- The cloth back of a lounge chair, stretched between two upright wooden bars that tilt on pivots.
- Datum: the pivot line; heights run along the bars.
- The bars are 18 mm wide and 24 mm deep with 3 mm rounded edges. Their centres are 445.5 mm apart, and they reach from 130 mm below the datum to 208 mm above it.
- An M6 screw enters each bar from outside at the datum. A 15 mm round spacer presses on the cloth there, and a strip of webbing 16 x 1 mm lies between cloth and bar.
- The chair's legs leave 507 mm between them, and fingers must not be caught.
- A sitter leans with up to 450 N. That pulls each bar inward with about 1,200 N.
- The bars slide in and out endwise.
- Sun, dew and dust.
- 3,000 a year.

One piece of cotton duck, 500 g/m² and 0.7 mm thick, makes both panel and sleeves. It is 330 mm high, from 132 mm below the pivots to 198 mm above, so the bars' tips show by 10 mm and can be gripped.

The cloth passes behind each bar, round its outer side and on to the front, where a 15 mm lap is sewn flat with two rows. So the sitter meets one shallow curve, hollow by 23 mm from the front of the bars. The cloth leaves each bar at 10.7°, so half of the 450 N pulls with 225 / tan 10.7°, or about 1,200 N. The pull on the seam is 1,200 N over 330 mm, or 3.6 N/mm.

Top and bottom have 16 mm hems, sewn while the cloth is flat and before the sleeves are closed. The top edge dips 8 mm between the bars. A 7 mm hole in the outer side of each sleeve passes the M6 screw. Over the hems the back is about 471 mm wide, which leaves 18 mm to each leg.

CAD program (CadQuery, mm):

```python
"""Back. The origin is midway between the bars and 33 mm above the pivot line; y points to the rear, z up along the bars."""

from math import asin, atan2, cos, dist, sin
import cadquery as cq

cross_length = 610
tip_proud = 10.5
leg = 41
bar_w, bar_deep, bar_r = 18, 24, 3
back_top, back_high = 198, 330
back_sag, back_sag_r, back_flat, back_seam = 23, 200, 160, 44  # the sag counts from the front of the bars
back_droop = 8  # of the top edge, between the bars
back_hole = 7
canvas_t = 0.7
hem_w, hem_r = 16, 1.4  # hem_r: the outside of the fold
hem_clip, hem_skip = 2, 12  # cloth left unturned beside a curve, and after a hem that has gone round a stick
seam_lap = 15
knee_r = 5
lie = 0.05  # between two layers of cloth
strap_t = 1
spacer_long = 20
tip_reach = leg / 2 + tip_proud
half_width = cross_length / 2 - tip_reach
inner_y = half_width - leg / 2
layer = canvas_t + lie
hem_rise = 2 * hem_r - canvas_t
bar_y = inner_y - spacer_long - layer - strap_t - bar_w / 2


def runs(pegs):
    """The straights from peg to peg, each as its start, end and way."""
    found = []
    for (x0, y0, r0), (x1, y1, r1) in zip(pegs, pegs[1:]):
        angle = atan2(y1 - y0, x1 - x0) - asin((r1 - r0) / dist((x0, y0), (x1, y1)))
        right = cq.Vector(sin(angle), -cos(angle), 0)
        found.append((cq.Vector(x0, y0, 0) + right * r0, cq.Vector(x1, y1, 0) + right * r1,
                      cq.Vector(cos(angle), sin(angle), 0)))
    return found


def beside(pegs, left):
    return [(x, y, r - left) for x, y, r in pegs]


def mirrored(pegs):
    return [(-x, y, r) for x, y, r in reversed(pegs)]


def spot(run, s):
    """The place s along a run (from its end if negative), with x along it and y to its left."""
    start, end, way = run
    return cq.Plane((start if s >= 0 else end) + way * s, way, (0, 0, 1))


def peg_under(run, s, depth, r=0):
    """A peg whose centre lies depth to the right of a run."""
    x, y, _ = spot(run, s).toWorldCoords((0, -depth, 0)).toTuple()
    return x, y, r


def strip(pegs, t, width):
    """Cloth led round the pegs, with its width centred on z = 0."""
    left = [(start, end) for start, end, _ in runs(beside(pegs, t / 2))]
    right = [(end, start) for start, end, _ in reversed(runs(beside(pegs, -t / 2)))]
    (x0, y0, _), (x1, y1, _) = (point.toTuple() for point in left[0])
    outline = cq.Workplane("XY", origin=(0, 0, -width / 2)).moveTo(x0, y0).lineTo(x1, y1)
    for start, end in left[1:]:
        outline = outline.tangentArcPoint((start.x, start.y), relative=False).lineTo(end.x, end.y)
    start, end = right[0]
    outline = outline.lineTo(start.x, start.y).lineTo(end.x, end.y)
    for start, end in right[1:]:
        outline = outline.tangentArcPoint((start.x, start.y), relative=False).lineTo(end.x, end.y)
    return outline.close().extrude(width)


back_middle = back_top - back_high / 2
corner_x, corner_y, corner_r = bar_w / 2 - bar_r, bar_deep / 2 - bar_r, bar_r + canvas_t / 2 + lie
bar_pegs = [(x - bar_y, y, -corner_r) for x, y in ((corner_x, -corner_y), (-corner_x - strap_t, -corner_y), (-corner_x - strap_t, corner_y), (corner_x, corner_y))]
back_dip = (-back_flat / 2, back_sag - corner_y - corner_r - back_sag_r, -back_sag_r)
back_slope, = runs([(corner_x - bar_y, -corner_y, corner_r - layer), back_dip])
back_half = [peg_under(back_slope, back_seam, layer), *bar_pegs, peg_under(back_slope, back_seam - seam_lap, -knee_r, knee_r), back_dip]
back = [*back_half, *mirrored(back_half)]
straights = runs(back)
outer, inner, deep = -back_slope[0].x, back_flat / 2, back_droop


def droop(point):
    """A point near the upper edge, lowered with that edge."""
    return point - cq.Vector(0, 0, deep * min(max((outer - abs(point.x)) / (outer - inner), 0), 1) * (point.z > 0))


def hem_pegs(first, start, last, end):
    return [peg_under(straights[first], start, -hem_rise), *beside(back, hem_rise)[first + 1:last + 1],
            peg_under(straights[last], end, -hem_rise)]


panel = strip(back, canvas_t, back_high)
for run in (2, -3):
    place = spot(straights[run], corner_y)
    across = cq.Plane(place.toWorldCoords((0, 0, -back_middle)), place.xDir, place.yDir)
    panel = panel.cut(cq.Workplane(across).cylinder(canvas_t + lie, back_hole / 2))

panel = panel.cut(
    cq.Workplane("XZ", origin=(0, outer, back_high / 2))
    .polyline([(-outer, 0), (-inner, -deep), (inner, -deep), (outer, 0)])
    .close()
    .extrude(2 * outer)
)

# the run with the fold, then where the turned cloth begins and ends
for run, first, first_s, last, last_s in (
    (0, 0, 0, 4, hem_clip),
    (4, 4, hem_skip, 4, -hem_clip),
    (5, 5, hem_clip, 6, hem_clip),
    (6, 6, 3 * hem_clip, 6, -3 * hem_clip),
):
    # where the fold begins and ends on its run
    crease = first_s if first == run else hem_clip, last_s if last == run else -hem_clip
    side = cq.Vector(0, 0, 1).cross(straights[run][2])
    for way in (-1, 1):
        start, end = [droop(spot(straights[run], s).toWorldCoords((0, 0, way * (back_high / 2 - hem_r)))) for s in crease]
        out = (end - start).normalized().cross(side) * way
        edge = cq.Plane(start + side * (hem_rise / 2), side, side.cross(out))  # y points out of the cloth
        length = (end - start).Length * way  # signed, along the normal of edge
        ply = strip(hem_pegs(first, first_s, last, last_s), canvas_t, 2 * back_high).intersect(
            cq.Workplane(cq.Plane(start, side, out))
            .rect(2 * cross_length, 2 * cross_length)
            .extrude(hem_r - hem_w)
        )
        trim = cq.Workplane(edge).center(0, hem_r).rect(2 * hem_r + lie, 2 * hem_r).extrude(length)
        fold_r = hem_r - canvas_t
        fold = (
            cq.Workplane(edge)
            .moveTo(-hem_r, 0)
            .threePointArc((0, hem_r), (hem_r, 0))
            .lineTo(fold_r, 0)
            .threePointArc((0, fold_r), (-fold_r, 0))
            .close()
            .extrude(length)
        )
        panel = panel.cut(trim).union(fold).union(ply)

half = panel.intersect(cq.Workplane("YZ").rect(2 * cross_length, 2 * cross_length).extrude(-cross_length))
result = half.mirror("YZ", union=True)
```
